At the tip of a faucet spout, fast jets draw in air and break up on wire screens. This part carries the screens and lets the air in. Heights are from the shell's inner ledge.

- Shell: 20.8 mm bore above the ledge, 18 mm mouth below it, ending at -4.1. Nothing may stick out of the mouth.
- Two screens, 14.6 mm across and 0.4 mm thick each, lie inside. A peg above them ends at -1.8.
- Jet disc above: 20 mm across, underside at 2, clamped down on this part. Eight 1 mm jets on a 9 mm circle.
- Air can only enter from below, through the shell's mouth.
- Jets push with up to 7 N; water at 5 to 71 °C, limescale.
- 50,000 a year.

Air has to climb past the basket and turn in above the screens, so the basket hangs free in the mouth. Its body is 17 mm across in the 18 mm opening, a ring of 27 mm². Four notches, 4 mm wide, cut through the 2 mm rim and lead that air to the jets. The narrowest place is where ring and notches meet, 4 x 4 x 0.5 = 8 mm², so the air drawn in is to be tested.

The rim is 20 mm across. It rests on the ledge and carries the clamping force of the jet disc between the notches.

The body ends at -3.8, 0.3 mm inside the shell. Its 1 mm floor has a 13 mm opening crossed by two 1 mm bars, so the screens are held at their edge and in the middle. Their top lies at -2.0, which leaves 0.2 mm under the peg.

It is an acetal moulding, parted under the rim.

The model, in CadQuery:

```python
"""Aerator basket."""

from math import radians, tan
import cadquery as cq

FIT_DRAFT = 0.5
NIPPLE_BORE = 13
INSERT_D, BASKET_D, BASKET_L, BASKET_RIM, BASKET_WALL, VENTS, VENT_W = 20, 17, 3.8, 2, 1, 4, 4


def drum(d, start, end, draft=0):
    """A round boss or hole about z, d across at its start, that narrows by its draft toward its end."""
    end_r = d / 2 - abs(end - start) * tan(radians(draft))
    return (
        cq.Workplane("XZ")
        .polyline([(0, start), (d / 2, start), (end_r, end), (0, end)])
        .close()
        .revolve(360, (0, 0), (0, 1))
    )


# air rises between basket and shell, and comes in here
vents = (
    cq.Workplane("XY")
    .polarArray(BASKET_D / 2, 180 / VENTS, 360, VENTS)
    .rect(VENT_W, VENT_W)
    .extrude(BASKET_RIM)
)

# a ledge and a cross carry the screens
floor = cq.Workplane("XY", origin=(0, 0, -BASKET_L))
cross = (
    floor.rect(BASKET_D, BASKET_WALL)
    .extrude(BASKET_WALL)
    .union(floor.rect(BASKET_WALL, BASKET_D).extrude(BASKET_WALL))
)
openings = floor.circle(NIPPLE_BORE / 2).extrude(BASKET_WALL).cut(cross)

result = (
    cq.Workplane("XY")
    .circle(INSERT_D / 2)
    .extrude(BASKET_RIM)
    .cut(vents)
    .union(drum(BASKET_D, 0, -BASKET_L, FIT_DRAFT))
    .cut(drum(BASKET_D - 2 * BASKET_WALL, BASKET_RIM, BASKET_WALL - BASKET_L, FIT_DRAFT))
    .cut(openings)
)
```
